- Holds the stator, rear bearing and brake of a robot's elbow drive.
- Datum: the front flange's face, Ø125, with a Ø100.06 pilot 2 high and sixteen M5 screws on 116 that clamp the whole gear stack through this part.
- Stator 100 × 30 from 16 to 46; end windings to 51.5, with 2 mm of air.
- Rear bearing 40 × 52 × 7 at 53.5, with a spring 1.5 high behind its outer ring.
- Brake Ø96 × 19 on the face at 64.5: three M4 × 25 on 84, 5 N m.
- Three Ø3.1 motor leads and one thin lead leave sideways through a rubber bush for a 10 mm hole, clear of the stator.
- A housing with a 126 bore slides over it.
- Motor torque 7.6 N m; the stator's heat goes out through this part. 200 a year.

Stator, bearing and pilot must share one axis, so I turn them in one piece of 6061, which also carries the stator's heat. The bore is Ø100.1, a glue gap for the stator, and narrows by 1 mm in radius at 46, where the iron stops.

The barrel is Ø106, a wall of about 3 mm. It can hardly be thicker: the M5 heads on the 116 circle pass it by 0.75 mm. They bear on a foot Ø125 and 5 thick.

The rear wall is 11 mm. It takes the bearing and its spring from inside, and from outside three M4 threads 7 deep. The lead hole is the tight spot: between iron and wall there are 7.5 mm for a bush with a 7 mm bore. I put its middle 3.5 mm under the wall. The Ø10 drill cuts a trough 1.5 mm deep into the wall, and the leads pass over the iron's edge.

The part in build123d (millimetres):

```python
"""Medium motor case. z = 0 is the seam at the joint's output; the front flange's face, on which this part stands, is at z = 78.5."""

import math
from dataclasses import dataclass, replace
from build123d import *

EDGE = 0.5  # lead-in chamfer
PRESS = 0.01  # the rear bearing's seat is twice this over its outer ring, which slides in it under the spring
BOND = 0.1  # glue gap on the diameter
G18 = 9.73  # ISO 228 G1/8
PITCH = {2.5: 0.45, 3: 0.5, 4: 0.7, 5: 0.8, 6: 1, 8: 1.25, 10: 1.5, 12: 1.75, 16: 2, 18: 1.5, G18: 0.907}
TAP_DRILL = {2.5: 2.05, 3: 2.5, 4: 3.3, 5: 4.2, 6: 5, 8: 6.8, 10: 8.5, 12: 10.2, 16: 14, 18: 16.5, G18: 8.8}
CLEARANCE = {2.5: 2.9, 3: 3.4, 4: 4.5, 5: 5.5, 6: 6.6, 8: 9, 10: 11, 12: 13.5}
HEAD = {2.5: 4.5, 3: 5.5, 4: 7, 5: 8.5, 6: 10, 8: 13, 10: 16, 12: 18}  # ISO 4762
COUNTERBORE = {2.5: 5, 3: 6, 4: 7.5, 5: 9.5, 6: 11, 8: 14, 10: 17}
COUNTERSINK = 2.24  # ISO 10642: head over thread diameter
DRILL_POINT = 0.3  # of its diameter: the length of a 118 degree drill's point


def polar(radius, angle):
    return radius * math.cos(math.radians(angle)), radius * math.sin(math.radians(angle))


@dataclass(eq=False)
class Screws:
    """A circle of screws: how many, thread, length, circle diameter and the angle of the first. With skip, the first place of every so many stays free."""

    count: int
    m: float
    length: float
    circle: float
    start: float = 0
    skip: int = 0

    @property
    def spots(self):
        return [polar(self.circle / 2, self.start + k * 360 / self.count) for k in range(self.count) if not self.skip or k % self.skip]


@dataclass(eq=False)
class Port:
    """The face on which one link carries the next: screw circle, pilot bore, flange and a dowel on its +x side."""

    screws: Screws
    bore: float
    flange: float
    pilot: float
    dowel: float
    dowel_length: float
    dowel_x: float

    @property
    def dowel_spot(self):
        return self.dowel_x, 0


@dataclass(eq=False)
class Bearing:
    bore: float
    outer: float
    width: float

    @property
    def mean(self):
        return (self.bore + self.outer) / 2


@dataclass(eq=False)
class Circlip:
    """DIN 471: the ring's thickness and width, its lugs with their holes and gap, its groove's diameter and width, and the shaft left beyond it."""

    thick: float
    wide: float
    lug: float
    lug_wide: float
    hole: float
    gap: float
    groove: float
    slot: float
    edge: float


MEDIUM_PORT = Port(Screws(12, 6, 16, 126, 15), bore=108, flange=14, pilot=4, dowel=5, dowel_length=16, dowel_x=63)
MEDIUM_OUTPUT = replace(MEDIUM_PORT, screws=Screws(24, 4, 16, 133, 7.5))
BOARD_SCREW = 3
BLOCK = (30, 64, 40)
HEAT_PAD_T = 1.5
BLOCK_SPOTS = [(-96, 23), (-96, -23)]


@dataclass(eq=False)
class Connector:
    """A keyed pair: poles and their pitch, the socket's length, width and height, its height with the plug, and the holes for a power socket's pins."""

    name: str
    series: str
    poles: int
    pitch: float
    size: tuple
    mated: float
    pin_hole: float = 0
    angled: bool = False


MAIN = Connector("Main", "70 A, latched, angled plug of dovetailed single poles for 10 mm2", 2, 12, (24, 10, 14), 22.5, 4, True)
HEAVY_PHASES = Connector("Heavy motor", "70 A, latched, angled plug for 4 mm2", 3, 12, (36, 10, 14), 22.5, 4, True)
POWER = Connector("Power", "XT30, 15 A", 2, 5, (10.2, 5.2, 9), 14, 1.8)
BUS = Connector("Bus", "JST ZE, 2 A, latched", 8, 1.5, (15.1, 5.8, 7), 9)
SENSOR = Connector("Encoder", "JST PH, 2 A", 6, 2, (13.9, 4.5, 6), 8)
TOOL_IO = Connector("Tool", "JST PH, 2 A", 5, 2, (11.9, 4.5, 6), 8)
THERMISTOR = Connector("Thermistor", "JST PH, 2 A", 3, 2, (7.9, 4.5, 6), 8)
COIL = Connector("Brake", "JST PH, 2 A", 2, 2, (5.9, 4.5, 6), 8)
SOCKETS = {"wrist power": POWER, "bus axis": BUS, "bus port": BUS, "motor encoder": SENSOR, "joint encoder": SENSOR, "brake": COIL, "thermistor": THERMISTOR, "tool": TOOL_IO}


@dataclass(eq=False)
class Board:
    """Outline of a drive board, the circle of its three posts, and x, y and angle of each socket; "axis" and "port" say which way its lead goes.

    lanes: where the harness's strands lie in the hollow axis; descents: where they pass the board's edge; gather: x at which they meet again in the port.
    """

    name: str
    radius: float
    bulge: float
    flat: float
    hole: float
    posts: Screws
    power: Connector
    phases: Connector
    sockets: dict
    lanes: dict
    descents: dict
    gather: float
    block_spots: list = ()
    hose_by: list = ()  # the hose's way round the plugs

    def connector(self, use):
        return SOCKETS.get(use, self.phases if use == "motor" else self.power)


LARGE_BOARD = Board(
    "Large", radius=61, bulge=50, flat=58, hole=32, posts=Screws(3, BOARD_SCREW, 6, 74, 60), power=MAIN, phases=HEAVY_PHASES,
    sockets={"power axis": (28, 0, 270), "power port": (40, 0, 90), "wrist power": (30, -21, 180), "motor": (-59, 0, 270), "bus axis": (-10, 29, 0), "bus port": (35, 24, 90),
             "motor encoder": (-20, 52, 0), "joint encoder": (-20, -52, 0), "brake": (-36, -52, 0), "thermistor": (-50, 52, 0)},
    lanes={"plus": (5.4, -3.1), "minus": (5.4, 3.1), "bus": (-5.7, 0), "air": (-0.5, 0)},
    descents={"plus": (66, 6), "minus": (66, -6), "bus": (60, 30), "air": (58, -33.5)}, gather=92, block_spots=BLOCK_SPOTS, hose_by=[(0, -42)])
STEP = 1.5  # the output bearing stands this far over the flange
RING_DROP = 3  # its inner ring is this much lower than its outer ring
REGISTER = 2  # depth of the pilots within the stack
LIP = 1.5  # shoulder between shaft seal and front bearing
SPRING_H = 1.5
SHIM = 0.2  # friction shim under the flexspline's boss, whose screw circle is too small to hold the peak torque on bare metal
REAR_WALL = 11
END_GAP = 2  # round the end windings
LEAD_DROP, LEAD_DEPTH = 3.5, 5  # the lead hole's middle under the rear wall, and its depth: the bush opens clear of the stator's iron
ENCODER_H, ENCODER_GAP = 5, 0.5
READER = (8, 18, 5)  # radial, across, high
ENCODER_PLATE_T = 6
LOWER_POST = 12
UPPER_POST = 14
WRIST_CORE = 2.2
BUS_D = 4
HOSE_D = 6
CASE_DOWEL_AT = 45  # the cartridge's dowel and own screws lie on the diagonals, under the cover's bosses; the housing's screws lie between them
SEAT_WIDE, SEAT_DEEP = 1.3, 0.75  # of its cord: the seat of an O-ring that shuts the grease room, which squeezes it by a quarter and is filled to 80%


@dataclass(eq=False)
class Joint:
    """Sizes of one joint module; diameters unless they say otherwise. Names in z_ are heights over the seam."""

    name: str
    neck: float
    body: float
    wall: float
    web: float
    port: Port
    flange: float
    gap_cord: float
    output: Bearing
    rollers: float
    inner_screws: Screws
    outer_screws: Screws
    case_screws: Screws
    case_dowel: tuple
    grease_cord: float
    gear_size: int
    ratio: int
    rated: float
    peak: float
    pitch: float
    spline: float
    spline_pilot: float
    spline_width: float
    spline_screws: Screws
    cup: float
    boss: float
    boss_height: float
    boss_screws: Screws
    gear_foot: float
    front_rim: float
    motor_foot: float
    barrel: float
    stator: float
    stator_bore: float
    stack: float
    winding: float
    slots: int
    rotor_bore: float
    lead_hole: float
    lead: float
    bearing: Bearing
    preload: float
    seal: Bearing
    inner_seal: Bearing
    shaft_bore: float
    cam_seat: float
    clip: Circlip
    brake_seat: float
    encoder_seat: float
    key: tuple
    brake: float
    brake_height: float
    brake_screws: Screws
    encoder: float
    tube: float
    tube_bore: float
    steady: Bearing
    board: Board
    core: float
    cover_screw: float
    cover_inset: float

    z_bearing = property(lambda j: j.flange + STEP)
    z_gear_case = property(lambda j: j.z_bearing + j.output.width)
    z_hub = property(lambda j: j.z_gear_case - RING_DROP + 1)
    z_boss = property(lambda j: j.z_hub - REGISTER)
    z_shim = property(lambda j: j.z_boss - SHIM)
    z_web = property(lambda j: j.z_gear_case + j.gear_foot)
    z_floor = property(lambda j: j.z_web + j.web + 2)
    z_spline = property(lambda j: j.z_boss + j.cup)
    z_groove = property(lambda j: j.z_spline - j.clip.slot)
    z_shaft = property(lambda j: j.z_groove - j.clip.edge)
    z_front = property(lambda j: j.z_spline + j.spline_width)
    z_seal = property(lambda j: j.z_front + REGISTER + 1)
    z_front_bearing = property(lambda j: j.z_seal + j.seal.width + LIP)
    z_motor_case = property(lambda j: j.z_front + j.front_rim)
    z_stack = property(lambda j: j.z_front_bearing + j.bearing.width + 1 + j.winding)
    z_rear = property(lambda j: j.z_stack + j.stack + j.winding + END_GAP)
    z_leads = property(lambda j: j.z_rear - LEAD_DROP)
    z_brake = property(lambda j: j.z_rear + REAR_WALL)
    z_post = property(lambda j: j.z_brake + j.brake_height)
    z_plate = property(lambda j: j.z_post + LOWER_POST)
    z_motor_ring = property(lambda j: j.z_plate - READER[2] - ENCODER_GAP - ENCODER_H)
    z_plate_top = property(lambda j: j.z_plate + ENCODER_PLATE_T)
    z_tube_top = property(lambda j: j.z_plate_top + READER[2] + ENCODER_GAP + ENCODER_H)
    z_board = property(lambda j: j.z_plate_top + UPPER_POST)
    z_lugs = property(lambda j: j.z_board - HEAT_PAD_T - BLOCK[2])
    z_cam_key = property(lambda j: j.z_spline + (j.spline_width + REGISTER) / 2)
    z_brake_key = property(lambda j: j.z_brake + j.brake_height / 2)
    ring_seats = property(lambda j: [(j.encoder_seat / 2, j.z_motor_ring + ENCODER_H / 2), (j.steady.bore / 2, j.z_tube_top - ENCODER_H / 2)])  # radius and height of each set screw's tip
    strands = property(lambda j: {"plus": j.core, "minus": j.core, "bus": BUS_D, "air": HOSE_D})  # what runs through its axis
    track = property(lambda j: j.encoder / 2 - 2)  # radius at which the readers stand
    room = property(lambda j: j.body - 2 * j.wall)
    cover_boss = property(lambda j: 2 * j.cover_screw + 4)
    head_room = property(lambda j: j.outer_screws.circle + HEAD[j.outer_screws.m] + 3)
    grease_seat = property(lambda j: (SEAT_WIDE * j.grease_cord, SEAT_DEEP * j.grease_cord))
    grease_rings = property(lambda j: {"flange": j.rollers - 8, "case": j.rollers + 3, "spline": j.spline_pilot})  # the bore of each O-ring
    case_dowel_spot = property(lambda j: polar(j.case_screws.circle / 2, CASE_DOWEL_AT))


MEDIUM = Joint(
    "Medium", neck=156, body=158, wall=6, web=9, port=MEDIUM_OUTPUT, flange=12, gap_cord=2.5,
    output=Bearing(68, 144, 18), rollers=114, inner_screws=Screws(8, 6, 20, 86), outer_screws=Screws(24, 4, 20, 135, CASE_DOWEL_AT, skip=6),
    case_screws=Screws(4, 3, 10, 135, CASE_DOWEL_AT, skip=4), case_dowel=(4, 12), grease_cord=1,
    gear_size=40, ratio=160, rated=515, peak=840, pitch=101.6, spline=125, spline_pilot=106, spline_width=17, spline_screws=Screws(16, 5, 40, 116, 11.25),
    cup=27, boss=56, boss_height=8, boss_screws=Screws(8, 8, 20, 42, 22.5), gear_foot=5, front_rim=7, motor_foot=5,
    barrel=106, stator=100, stator_bore=75, stack=30, winding=5.5, slots=24, rotor_bore=51, lead_hole=10, lead=3.1,
    bearing=Bearing(40, 52, 7), preload=330, seal=Bearing(40, 50, 5), inner_seal=Bearing(28, 33, 3.5), shaft_bore=30, cam_seat=38, clip=Circlip(1.75, 4.2, 5.8, 5, 2.5, 5, 36, 1.85, 3), brake_seat=38, encoder_seat=36, key=(4, 12),
    brake=96, brake_height=19, brake_screws=Screws(3, 4, 25, 84), encoder=56, tube=28, tube_bore=22, steady=Bearing(25, 32, 4),
    board=LARGE_BOARD, core=WRIST_CORE, cover_screw=4, cover_inset=7.5)
TUBE_SCREW = 5
DOWN = (Align.CENTER, Align.CENTER, Align.MAX)


def broken(profile):
    """The corners of a turned profile; a third number on a corner is its chamfer."""
    points = []
    for before, corner, after in zip([profile[-1], *profile], profile, [*profile[1:], profile[0]]):
        if len(corner) == 2:
            points.append(corner)
            continue
        for other in (before, after):
            share = corner[2] / math.dist(corner[:2], other[:2])
            points.append(tuple(a + (b - a) * share for a, b in zip(corner[:2], other[:2])))
    return points


def outline(points, plane=Plane.XY):
    with BuildSketch(plane) as sketch:
        with BuildLine():
            Polyline(*points, close=True)
        make_face()
    return sketch.sketch


def section(profile):
    """Half section of a round piece, as (radius, z)."""
    return outline(broken(profile), Plane.XZ)


def top(z):
    return Plane.XY.offset(z)


@dataclass(eq=False)
class Holes:
    """Holes of one size on a face. kind: drill, pointed (with the drill's point), tap, ream, flat (a counterbore) or countersunk; depth: the wall, if they go through."""

    kind: str
    face: Plane
    spots: list
    d: float
    depth: float
    through: bool = True

    @property
    def drilled(self):
        """Depth of the tap drill under a blind thread."""
        return self.depth + 3 * PITCH[self.d]


def clear(face, screws, depth, sunk=False):
    """Clearance holes for a circle of screws, counterbored if the heads are sunk."""
    holes = [Holes("drill", face, screws.spots, CLEARANCE[screws.m], depth)]
    return holes + [Holes("flat", face, screws.spots, COUNTERBORE[screws.m], screws.m + 0.5, False)] * sunk


def tapped(face, screws, depth, through=False):
    return [Holes("tap", face, screws.spots, screws.m, depth, through)]


def radial(kind, radius, z, d, depth, angles, through=True):
    return [Holes(kind, Plane((*polar(radius, a), z), x_dir=(0, 0, 1), z_dir=(*polar(1, a), 0)), [(0, 0)], d, depth, through) for a in angles]


def drill(holes):
    """Cuts the holes into the piece that is being built."""
    for h in holes:
        with Locations(h.face), Locations(*h.spots):
            Hole(h.d / 2, h.depth + h.through) if h.kind == "countersunk" else Cylinder(h.d / 2, h.depth + 0.9 * h.through, align=DOWN, mode=Mode.SUBTRACT)
            if h.kind == "tap" and not h.through:
                Cylinder(TAP_DRILL[h.d] / 2, h.drilled, align=DOWN, mode=Mode.SUBTRACT)
            if h.kind == "pointed":
                with Locations((0, 0, -h.depth)):
                    Cone(0, h.d / 2, DRILL_POINT * h.d, align=DOWN, mode=Mode.SUBTRACT)
            if h.kind == "countersunk":
                Cone(0, COUNTERSINK * TUBE_SCREW / 2 + 0.25, COUNTERSINK * TUBE_SCREW / 2 + 0.25, align=DOWN, mode=Mode.SUBTRACT)


def motor_case_profile(j):
    bore, lip, seat = (j.stator + BOND) / 2, j.bearing.mean / 2 + 0.5, (j.bearing.outer + 2 * PRESS) / 2
    z_foot, z_stop, z_lip = j.z_motor_case + j.motor_foot, j.z_stack + j.stack, j.z_rear + j.bearing.width + SPRING_H
    return [(lip, z_lip), (seat, z_lip), (seat, j.z_rear, EDGE), (bore - 1, j.z_rear), (bore - 1, z_stop), (bore, z_stop), (bore, j.z_motor_case, EDGE),
            (j.spline / 2, j.z_motor_case, EDGE), (j.spline / 2, z_foot, EDGE), (j.barrel / 2, z_foot), (j.barrel / 2, j.z_brake, EDGE), (lip, j.z_brake, EDGE)]


def motor_case_holes(j):
    return [*clear(top(j.z_motor_case + j.motor_foot), j.spline_screws, j.motor_foot), *tapped(top(j.z_brake), j.brake_screws, j.brake_screws.length - j.brake_height + 1),
            *radial("pointed", j.barrel / 2, j.z_leads, j.lead_hole, LEAD_DEPTH, [180], through=False)]


profile = motor_case_profile(MEDIUM)
holes = motor_case_holes(MEDIUM)

with BuildPart() as piece:
    revolve(section(profile), Axis.Z)
    drill(holes)

result = piece.part
```
